Front length of a hollow drive shaft in a robot forearm. Positions are in mm behind the wrist centre.

Outside it: a mitre gear, bore 30, from 38.5 to 65, with an 8 × 5 × 18 low key at 53; a 1 mm shim; two 6006 bearings (bore 30) from 66 to 92; a 35 mm lip seal from 265 to 272. Bearings and seal share one housing, which slides on from the front. Behind it, a tube of 38 mm bore turns round the shaft at its own speed. The front end must stop at 34.

Inside it an 18 mm shaft turns at its own speed, on 6802 bearings (15 × 24 × 5) from 37 to 42 and from 379 to 384. The front one locates that shaft; the other must float 1 mm.

The rear length joins at 420 with a spigot 28.07 mm across and 35 mm long. Torque peaks at 18 N m, at 2,350 rpm. 150 a year.

A shaft runs inside and a tube outside, so the wall is whatever lies between 20 and 36 mm. C45 tube of 40 × 20 mm is turned outside, faced to a length of 386 mm and bored at both ends for the seats; between them its 20 mm bore stays as it comes, 1 mm clear of the shaft.

The outside grows from the front, because the housing slides on from there: 30 mm for gear and bearings, a 34.5 mm neck that the seal passes with little drag, then its 35 mm track, then 36 mm. The lip runs at 4.3 m/s, so the track is hardened and ground with the bearing seat. Ramps lead onto it from both sides.

A shoulder at 92 and a circlip groove at 38.5 hold the gear and bearings. The low key's seat is 3.1 mm deep and leaves 1.9 mm of wall.

In the bore, the front 6802 is pressed in against a step and kept by a snap-ring groove; the rear pocket is 1 mm longer than its bearing. The 28 mm socket grips the spigot with 0.07 mm, good for about 300 N m at a friction of 0.1.

CAD program (CadQuery, mm):

```python
"""Pitch front tube. It lies along z, which points to the rear; the wrist centre is at z = -680.
The quill is the housing that holds its bearings and seal."""

import cadquery as cq

FOREARM_LENGTH = 680
BEARINGS = {6802: (15, 24, 5), 6006: (30, 55, 13)}
CIRCLIPS = {30: (28.6, 1.5, 3.5)}  # DIN 471: groove, thickness, width
SNAP_RING = (24.5, 1, 1.75)  # SB 24, which has no lugs: groove, thickness, width
SHIM = 1
SPACER = (15.1, 18, 3)
PITCH_KEY = (8, 5, 3.1, 2, 18)  # DIN 6885: width, height, depths in shaft and hub, length
SEAL = (35, 52, 7)
TRACK_MARGIN, TRACK_RAMP = 4, 2  # the hardened and ground track of a fast lip seal runs on this far beside the seal, and a ramp leads onto it
SMALL_BEARING_GRIP = 0.015  # N7 seats of the outer rings that are pressed in
END_FLOAT = 1  # behind the outer ring at a shaft's free end, for tolerances and heat
J5_TUBE = (36, 20, 30)
J5_NECK = 34.5  # ahead of the quill's seal, which slides over it
SPLICE = -260
J5_SPLICE = (28, 35)
QUILL_SPAN = (60, 246, 262, 272)
QUILL_BEARINGS = 66
MITRE_HUB = (18, 33)
J5_PINION_HUB = (38.5, 65)
EDGE = 0.5  # chamfer on the outside corners; the edges of circlip grooves stay sharp

WRIST_X = -FOREARM_LENGTH
SMALL_BEARING = BEARINGS[6802][2]
TUBE_NOSE = MITRE_HUB[1] + SHIM
QUILL_SHOULDER, J5_PINION_KEY = QUILL_BEARINGS + 2 * BEARINGS[6006][2], 53
SOCKET_FLOOR = SPLICE - J5_SPLICE[1] - END_FLOAT
FRONT_BEARING = WRIST_X + TUBE_NOSE + SPACER[2]
SPIN_SPLICE = SOCKET_FLOOR - SMALL_BEARING
QUILL_TRACK = (WRIST_X + QUILL_SPAN[3] - SEAL[2] - TRACK_MARGIN, WRIST_X + QUILL_SPAN[3] + TRACK_MARGIN)

nose = WRIST_X + TUBE_NOSE
shoulder = WRIST_X + QUILL_SHOULDER
circlip_face = WRIST_X + J5_PINION_HUB[0]
circlip_front = circlip_face - CIRCLIPS[30][1] - 0.1
snap_ring_front = FRONT_BEARING - SNAP_RING[1] - 0.1
relief = SPIN_SPLICE - END_FLOAT

# radii
tube, bore, journal = (d / 2 for d in J5_TUBE)
neck, track = J5_NECK / 2, SEAL[0] / 2
seat = (BEARINGS[6802][1] - SMALL_BEARING_GRIP) / 2
socket, splice = BEARINGS[6802][1] / 2, J5_SPLICE[0] / 2

outside = [
    (journal - EDGE, nose), (journal, nose + EDGE),
    (journal, circlip_front), (CIRCLIPS[30][0] / 2, circlip_front),
    (CIRCLIPS[30][0] / 2, circlip_face), (journal, circlip_face),
    (journal, shoulder), (neck - EDGE, shoulder), (neck, shoulder + EDGE),
    (neck, QUILL_TRACK[0] - TRACK_RAMP), (track, QUILL_TRACK[0]),
    (track, QUILL_TRACK[1]), (tube, QUILL_TRACK[1] + TRACK_RAMP),
    (tube, SPLICE - EDGE), (tube - EDGE, SPLICE),
]
inside = [
    (splice + EDGE, SPLICE), (splice, SPLICE - EDGE),
    (splice, SOCKET_FLOOR), (socket + EDGE, SOCKET_FLOOR), (socket, SOCKET_FLOOR - EDGE),
    (socket, relief), (bore + EDGE, relief), (bore, relief - EDGE),
    (bore, FRONT_BEARING + SMALL_BEARING + EDGE), (bore + EDGE, FRONT_BEARING + SMALL_BEARING),
    (seat, FRONT_BEARING + SMALL_BEARING), (seat, FRONT_BEARING),
    (SNAP_RING[0] / 2, FRONT_BEARING), (SNAP_RING[0] / 2, snap_ring_front),
    (seat, snap_ring_front), (seat, nose + EDGE), (seat + EDGE, nose),
]

shaft = cq.Workplane("XZ").polyline(outside + inside).close().revolve(360, (0, 0), (0, 1))

key_width, _, key_depth, _, key_length = PITCH_KEY
key_seat = (
    cq.Workplane("YZ", origin=(journal - key_depth, 0, WRIST_X + J5_PINION_KEY))
    .slot2D(key_length, key_width, 90)
    .extrude(key_depth + 1)
)

result = shaft.cut(key_seat)
```
